Ten coils at up to 325 V must be kept off the iron of a stator, and a ring-shaped circuit board carried behind them. Design the insulator that goes in from the rear.

Datum: the stack's rear face and axis. The stack is 20 mm long. Its poles are 4.4 mm wide, 36° apart, with the cable midway between two of them; the backs of their shoes lie 19.6 mm from the axis, and the yoke's bore is 54.5 mm, with 0.25 mm radii in the slots' corners. A second insulator closes the front end and can rest on yours; keep at least 2 mm of surface path from wire to iron there. Coils build up 3.3 mm, with their outer layers set back from the shoes to leave 1.5 mm between neighbours, and are wound in place by a needle up to 1.1 mm wide, midway between poles.

The board is 52.5 x 39.2 x 1 mm, with a round-ended notch, 1.4 mm wide and 1.525 mm deep, opposite the cable, and stays 0.5 mm off the coils. A cap 54.2 mm across stands on your outer rim behind it, with a 1.5 mm notch in line with the board's; its skirt, 38.9 mm across, reaches 1 mm past the board. The bracket leaves diameters 36.4 to 55 mm. Soldering heat; 130 °C in service. 20,000 a year.

Glass-filled PBT, flame-rated V0, stands the soldering and the winding's heat, and moulds into thin walls.

Ten slot liners, 0.9 mm thick at the root, run the full length of the stack and 1.8 mm beyond, so the front joint lies clear of the stack. A draft of 0.5° over 21.8 mm takes about 0.2 mm, so the play to the iron grows from 0.05 mm at the root to about 0.25 mm at the tip. The liners' outer corners are rounded 0.3 mm and clear the slots' 0.25 mm radii by about 0.1 mm at the root; sharp corners would foul them at the yoke by about 0.05 mm.

Over each pole a round-edged bridge 0.9 mm high carries the wire. Bridge, coil and clearance add up to 4.7 mm, where the board rests on the inner rim and two ribs; a third lies under its notch and carries the key. The outer rim rises 1 mm more and centres it; a 1.1 mm key in its notch sets its angle, and stands 1 mm above the rim to set the cap's. The key starts 25.3 mm from the axis, so its square inner corners clear the notch's round end by 0.14 mm; flush with the rib's inner end, at 25 mm, they would clear it by only 0.005 mm, and a routed board might bind.

Slits between the poles are 1.65 mm wide at the liner tips for the needle (the 1.3 mm in the program is measured 20.05 mm from the axis, just inside the walls) and open at 3° a side, so the mould can shut off in them.

The part in CadQuery (millimetres):

```python
"""Rear slot insulator."""

import math
import cadquery as cq

STACK_L = 20
POLES = 10
POLE_PITCH = 360 / POLES
POLE_0 = 180
POLE_W = 4.4
SHOE_BACK = 19.6
YOKE_D = 54.5
LINER = 0.9
LINER_PLAY = 0.05
LINER_OUT = 1.8  # the liners run right through the stack and stand out of it: 2.7 of creepage from wire to iron through their joint with the front insulator
LINER_L = STACK_L + LINER_OUT
LINER_R = 0.3  # on the liners' outer corners, to clear the 0.25 radii in the stack's slots
MOULD_DRAFT = 0.5
RIM, RIM_H = 1, 4.7
MOUTH_W = 1.3  # for the winding needle, which keeps 1.5 between the full coils
SHUT_OFF = 3
LEDGE_ANGLES, LEDGE_IN = (54, 126, 270), 25  # ribs: two under the board's edge, the last under its notch
KEY_W, KEY_H = 1.1, 2  # on the lowest rib: clocks the board and the cap
KEY_IN = 25.3  # keeps the key's square corners off the round end of the board's notch
BOARD_T = 1


def lean(depth, angle):
    return abs(depth) * math.tan(math.radians(angle))


def polar(radius, angle):
    return radius * math.cos(math.radians(angle)), radius * math.sin(math.radians(angle))


POLE_ANGLES = [POLE_0 + POLE_PITCH * k for k in range(POLES)]
SLOT_ANGLES = [a + POLE_PITCH / 2 for a in POLE_ANGLES]


def drafted(outline, height, draft):
    """A solid from a level outline, up or down by the height, its sides drawn in by the draft."""
    end = outline.offset2D(-lean(height, draft), "intersection")[0].moved(cq.Location((0, 0, height)))
    return cq.Workplane(obj=cq.Solid.makeLoft([outline, end]))


def turned(part, angles):
    """Copies of the part, turned round the axis."""
    return cq.Workplane().newObject(
        [part.val().rotate(cq.Vector(0, 0, 0), cq.Vector(0, 0, 1), a) for a in angles]
    )


def winding_band(inset, high, draft):
    """The ring between the pole shoes and the yoke, inset from the iron."""
    corner_r = (SHOE_BACK + inset) / math.cos(math.radians(POLE_PITCH / 2))
    yoke = cq.Workplane().circle(YOKE_D / 2 - inset).val()
    shoes = cq.Workplane().transformed(rotate=(0, 0, POLE_PITCH / 2)).polygon(POLES, 2 * corner_r).val()
    return drafted(yoke, high, draft).cut(drafted(shoes, high, -draft))


def slot_outline(inset):
    """A winding slot, inset from the iron, with its middle on +x."""
    back, side, outer = SHOE_BACK + inset, POLE_W / 2 + inset, YOKE_D / 2 - inset
    inner = math.hypot(back, side)
    inner_a = POLE_PITCH / 2 - math.degrees(math.atan2(side, back))
    outer_a = POLE_PITCH / 2 - math.degrees(math.asin(side / outer))
    return (
        cq.Workplane()
        .moveTo(back / math.cos(math.radians(POLE_PITCH / 2)), 0)
        .lineTo(*polar(inner, -inner_a))
        .lineTo(*polar(outer, -outer_a))
        .threePointArc((outer, 0), polar(outer, outer_a))
        .lineTo(*polar(inner, inner_a))
        .close()
        .val()
    )


def coil_former(play, high):
    """Two rims of that height on z = 0, and a round-edged bridge between them over each pole."""
    rims = winding_band(play + LINER - RIM, high, MOULD_DRAFT).cut(
        winding_band(play + LINER, high, -MOULD_DRAFT)
    )
    flat = POLE_W / 2 + play
    mid_x, mid_z = polar(LINER, 45)
    bridge = (
        cq.Workplane("YZ", origin=(SHOE_BACK + play + LINER / 2, 0, 0))
        .moveTo(-flat - LINER, 0)
        .lineTo(flat + LINER, 0)
        .threePointArc((flat + mid_x, mid_z), (flat, LINER))
        .lineTo(-flat, LINER)
        .threePointArc((-flat - mid_x, mid_z), (-flat - LINER, 0))
        .close()
        .extrude(YOKE_D / 2 - SHOE_BACK - 2 * play - LINER)
    )
    return rims.union(turned(bridge, POLE_ANGLES))


def needle_slits(low, high):
    """Between the poles' shoes, for the winding needle; they cut the walls square."""
    deep = 3 * LINER
    wide = MOUTH_W / 2 + lean(deep, POLE_PITCH / 2)
    start = SHOE_BACK + LINER / 2
    outline = (
        cq.Workplane(origin=(0, 0, low))
        .polyline([(start, -MOUTH_W / 2), (start + deep, -wide), (start + deep, wide), (start, MOUTH_W / 2)])
        .close()
        .val()
    )
    return turned(drafted(outline, high - low, -SHUT_OFF), SLOT_ANGLES)


def make_rear_slot_insulator():
    """It lies on the stack's rear face, z = 0, with y toward the cable and ten slot liners below; its outer rim centres the board, which rests on the inner rim and two ribs; the third carries the key."""
    back = YOKE_D / 2 - LINER + LINER_PLAY

    outside = slot_outline(LINER_PLAY)
    outside = outside.fillet2D(LINER_R, outside.Vertices())
    liner = drafted(outside, -LINER_L, MOULD_DRAFT).cut(
        drafted(slot_outline(LINER_PLAY + LINER), -LINER_L, MOULD_DRAFT)
    )
    ledge = cq.Workplane(origin=(0, 0, RIM_H)).circle(LEDGE_IN).extrude(BOARD_T)
    rib = drafted(
        cq.Workplane(origin=(0, 0, RIM_H))
        .center((LEDGE_IN + back) / 2, 0)
        .rect(back - LEDGE_IN, KEY_W)
        .val(),
        -(LINER_L + RIM_H),
        -MOULD_DRAFT,
    )
    key = (
        cq.Workplane(origin=(0, 0, RIM_H))
        .center(0, -(KEY_IN + back) / 2)
        .rect(KEY_W, back - KEY_IN)
        .extrude(KEY_H, taper=MOULD_DRAFT)
    )
    return (
        coil_former(LINER_PLAY, RIM_H + BOARD_T)
        .union(turned(liner, SLOT_ANGLES))
        .cut(needle_slits(-LINER_L, RIM_H + BOARD_T))
        .cut(ledge)
        .union(turned(rib, LEDGE_ANGLES))
        .union(key)
    )


result = make_rear_slot_insulator()
```
